The front flap of a flail mower swings open by 50 degrees. At each end it hangs by a 6 mm thick cheek, outside the mower's side plate. This part is the pivot.

- Datum: the side plate's outer face. The cheek stands 1 mm off it, from 1 to 7 mm.
- The side plate is 10 mm thick, with a hole for an M12 bolt. The cheek can be bored to suit.
- The flap must turn freely with the bolt fully tight, and must not slip off sideways.
- Load: about 10 kN across the pivot, when the flap's cylinder closes on an obstacle.
- Slow, occasional movement in dust and wet grass, with no regular greasing.
- A worn pivot is replaced from outside, with the flap in place.

200 a year.

If the bolt itself were the pivot, tightening it would jam the cheek. So a bush takes the clamping, and the cheek turns on the bush.

Its journal is 8 mm long: the 6 mm cheek with 1 mm free on each side. A collar, 32 mm across and 4 mm thick, keeps the cheek on. The bolt presses the whole bush against the side plate through a 12.5 mm bore.

The journal's diameter is 22 mm. On the 6 mm cheek, 10 kN gives 10000 / (22 × 6) = 76 MPa, acceptable for a slow pivot that moves seldom. The wall round the bolt is 4.75 mm thick, enough to bear the clamping.

C45 is harder than the flap's sheet, and zinc plating keeps rust from seizing it. It is turned and drilled from bar in one clamping, and comes out with its bolt from outside.

The model, in CadQuery:

```python
"""Flap bush. A bolt clamps it to the side plate, and the flap turns on it."""

import cadquery as cq

CHAMFER = 0.8  # lead-in on turned pieces
FLAP_CHEEK_T = 6
FLAP_BUSH_D = 22

flange = (
    cq.Workplane("XY")
    .workplane(offset=FLAP_CHEEK_T + 2)
    .circle(32 / 2)
    .extrude(4)
    .edges("%CIRCLE")
    .chamfer(CHAMFER)
)

result = (
    cq.Workplane("XY")
    .circle(FLAP_BUSH_D / 2)
    .extrude(FLAP_CHEEK_T + 2)
    .faces("<Z")
    .edges()
    .chamfer(CHAMFER)
    .union(flange)
    .faces(">Z")
    .workplane(origin=(0, 0, 0))
    .hole(12.5)
    .edges("%CIRCLE")
    .edges(cq.selectors.RadiusNthSelector(0))
    .chamfer(CHAMFER)
)
```
